This part holds the fixed half of a direct-drive propeller motor on its mount. Heights count from the mount's end face. The mount is a ring, 166 mm outside and 154 mm in bore, with four radial M6 screws 8 mm below that face. The stator has a 100 mm bore, is 70 mm long and starts at 13 mm. Two 20 × 42 × 12 mm ball bearings carry the shaft. The rotating bell's rim starts at 8 mm and its roof lies at 91 mm. Cooling air comes up through the mount, and a 12 mm bundle of leads passes down at 60 mm radius. Torque reaches 100 N m and thrust 1,170 N, either way along the axis. Mass counts, the motor runs hot and wet, and 120 are made a year.

One turned piece of 6061-T6 keeps stator and bearings on a common axis and leads heat into the mount.

A 153.92 mm spigot centres it in the 154 mm bore. The spigot's 9 mm wall takes the four M6 threads. At peak each screw sees about 325 N from torque and 290 N from thrust. The flange is 4 mm thick, so it clears the bell's rim by 4 mm.

A 106 mm shoulder sets the stator at 13 mm. The bearings sit at the two ends, 73 mm between centres, and the upper one ends 6 mm under the bell's roof. The upper seat is 0.2 mm deeper than its bearing, so that ring can slide as the carrier warms.

Eight 23 mm holes through the core take out 0.75 kg and let air through. They leave 3 mm walls and 4.2 mm spokes. Ten 12.5 mm holes at 60 mm radius feed air to the windings; one passes the leads. Anodising protects it.

The leads' hole leaves only 0.25 mm of room round the bundle, where sharp edges can chafe through the insulation. Both edges therefore have a 0.5 mm radius, on all ten holes, so that the leads cannot end up in a sharp one. The upper radius ends 0.25 mm from the stator's shoulder, so it is cut from below, through the hole. On assembly the leads are bedded there in neutral-cure silicone, which does not corrode the metal, so that they cannot rub.

The model, in build123d:

```python
"""Stator carrier. z counts from the mount's mid-height, so the mount's end face lies at z = 30."""

import math
from build123d import *

MOUNT_D = 166
MOUNT_BORE = 154
MOUNT_H = 60
MOTOR_SCREW_Z, MOTOR_SCREW_AZ = 22, range(45, 360, 90)
SPIGOT_Z, SPIGOT_BORE, FLANGE_T = 14, 136, 4
FLANGE_Z = MOUNT_H / 2
STATOR_BORE = 100
STATOR_Z = 43
STATOR_L = 70
STATOR_SHOULDER_D = 106
CARRIER_BOSS_D, CARRIER_TOP, CARRIER_BORE = 47, 115, 37
AIR_HOLES_PER_MOTOR, AIR_HOLE_R, AIR_HOLE_D = 10, 60, 12.5
AIR_HOLE_EDGE_R = 0.5  # one hole passes the leads, bedded in silicone; a sharp edge would cut them
CORE_HOLES, CORE_HOLE_R, CORE_HOLE_D = 8, 35.5, 23
BEARING_D = 42
BEARING_W = 12
HOUSING_D = BEARING_D + 0.02
BEARING_FLOAT = 0.2  # the outer ring at the foot is bonded; the other slides as the carrier warms


def polar(r, angle, z=0):
    return Vector(r * math.cos(math.radians(angle)), r * math.sin(math.radians(angle)), z)


def facing(point, normal):
    """A place whose z points along the normal."""
    return Location(Plane(point, z_dir=normal))


def half_section(outside, inside=(), edge=0.5):
    """The half section of a turned piece from steps of (diameter, from z, to z), its outer corners broken."""
    with BuildSketch() as section:
        for steps, mode in ((outside, Mode.ADD), (inside, Mode.SUBTRACT)):
            for d, z0, z1 in steps:
                with Locations((0, z0)):
                    Rectangle(d / 2, z1 - z0, align=Align.MIN, mode=mode)
        face = section.face()
        corners = [v for v in section.vertices() if v.X > 0 and sum(face.is_inside((v.X + dx, v.Y + dy, 0)) for dx in (-0.2, 0.2) for dy in (-0.2, 0.2)) == 1]
        chamfer(corners, edge)
    return Plane.XZ * section.sketch


MOTOR_SCREWS = [facing(polar(MOUNT_D / 2, a, MOTOR_SCREW_Z), polar(1, a)) for a in MOTOR_SCREW_AZ]

steps = [(MOUNT_BORE - 0.08, SPIGOT_Z, FLANGE_Z), (MOUNT_D, FLANGE_Z, FLANGE_Z + FLANGE_T), (STATOR_SHOULDER_D, FLANGE_Z, STATOR_Z),
         (STATOR_BORE - 0.05, STATOR_Z, STATOR_Z + STATOR_L), (CARRIER_BOSS_D, STATOR_Z, CARRIER_TOP)]
bores = [(SPIGOT_BORE, SPIGOT_Z, FLANGE_Z), (HOUSING_D, FLANGE_Z, FLANGE_Z + BEARING_W), (CARRIER_BORE, FLANGE_Z, CARRIER_TOP), (HOUSING_D, CARRIER_TOP - BEARING_W - BEARING_FLOAT, CARRIER_TOP)]
with BuildPart() as carrier:
    revolve(half_section(steps, bores))
    with PolarLocations(AIR_HOLE_R, AIR_HOLES_PER_MOTOR):
        Hole(AIR_HOLE_D / 2)
    fillet(carrier.edges().filter_by(GeomType.CIRCLE).filter_by(lambda e: abs(e.radius - AIR_HOLE_D / 2) < 0.1), AIR_HOLE_EDGE_R)
    with PolarLocations(CORE_HOLE_R, CORE_HOLES):
        Hole(CORE_HOLE_D / 2)
    with Locations(*MOTOR_SCREWS):
        Hole(3, 20)

result = carrier.part
```
